The carriage of a measuring machine is a cast aluminium channel that wraps three sides of a beam. Your part closes the fourth side. The carriage is accelerated with every move, so weight counts.

From the middle of the open side, x along the beam and y up:
- The casting's rim is 400 × 510 mm outside, with M8 threads at x 0 and ±160, y ±245.
- Two air pads bear on the beam at x ±150, y 130. Each is set by a stud, M16 × 1.5, which your part must hold and which pushes back with 630 N.
- A scale reader sits inside at y −140, on two M4 screws at x ±13 put in from outside.
- A cable-chain bracket outside takes two M6 screws at x ±14, y 36.

The studs must stay adjustable from outside. 20 a year.

Everything on this side is held by threads or screws through one flat face, so a plate does it: 400 × 510 × 20 mm of 6061-T6, laser-cut and drilled in a jig.

The 20 mm give the M16 × 1.5 studs their thread. They also carry the pads. Taken as a beam from the upper to the lower screws, one side bends with 55 N m at the stud. There the strip beside the window is 90 mm wide less the hole, which makes 11 N/mm²; the narrower 50 mm strip further down sees about the same.

Three windows take out 3.9 of 11 kg. They leave two cross bars: one 85 mm high for the chain bracket, one 60 mm high for the reader. The upper window stops at x ±110, so that the studs keep solid metal round them. Six 9 mm holes match the rim.

The part in build123d (millimetres):

```python
"""Saddle back. Closes the saddle; y is up."""

import math
from build123d import *

DOWN = (0, 0, -1)
SIDES = (-1, 1)
CLEAR = {3: 3.4, 4: 4.5, 5: 5.5, 6: 6.6, 8: 9, 10: 11, 12: 13.5}  # ISO 273, medium
STUD_M = 16
READER_BOLTS = 13
Y_SCALE_Z = -140
SADDLE_HALF = 200
SADDLE_TOP = 255
SADDLE_WALL = 20
Y_PAD_X, Y_PAD_Z = 150, 130  # the rear pads lie high, to hold the overhanging ram's moment
RIM_SCREWS = [(x, s * 245) for x in (-160, 0, 160) for s in SIDES]


def middle(span):
    return (span[0] + span[1]) / 2


def width(span):
    return span[1] - span[0]


def both(half):
    return (-half, half)


def facing(spot, way, across=None):
    """The place at spot whose z points that way."""
    return Plane(spot, x_dir=across, z_dir=way).location


def slab(x, y, z, r=0, mode=Mode.ADD, on=Plane.XY, taper=0):
    """A block between limits, its upright edges rounded by r."""
    with BuildSketch(on.offset(z[0])) as outline:
        with Locations((middle(x), middle(y))):
            RectangleRounded(abs(width(x)), abs(width(y)), r) if r else Rectangle(abs(width(x)), abs(width(y)))
    extrude(outline.sketch, abs(width(z)), dir=on.z_dir * math.copysign(1, width(z)), taper=taper, mode=mode)


def rounds(spots, way, d, length, mode=Mode.ADD):
    """A cylinder from each spot."""
    with Locations(*[facing(spot, way) for spot in spots]):
        Cylinder(d / 2, length, align=(Align.CENTER, Align.CENTER, Align.MIN), mode=mode)


def holes(spots, way, d, depth):
    rounds(spots, way, d, depth, Mode.SUBTRACT)


def level(spots, z):
    return [(x, y, z) for x, y in spots]


READER_SCREWS = [(s * READER_BOLTS, 0) for s in SIDES]
Y_CHAIN_SCREWS = [(s * 14, 36) for s in SIDES]

with BuildPart() as back:
    slab(both(SADDLE_HALF), both(SADDLE_TOP), (-SADDLE_WALL, 0), 6)
    for half, y in ((110, (80, 210)), (150, (-110, -5)), (150, (-215, -170))):
        slab(both(half), y, (-SADDLE_WALL, 0), 20, Mode.SUBTRACT)
    holes([(s * Y_PAD_X, Y_PAD_Z, 0) for s in SIDES], DOWN, STUD_M, SADDLE_WALL)
    holes(level(RIM_SCREWS, 0), DOWN, CLEAR[8], SADDLE_WALL)
    holes([(x, Y_SCALE_Z, 0) for x, _ in READER_SCREWS], DOWN, CLEAR[4], SADDLE_WALL)
    holes(level(Y_CHAIN_SCREWS, 0), DOWN, 6, SADDLE_WALL)

result = back.part
```
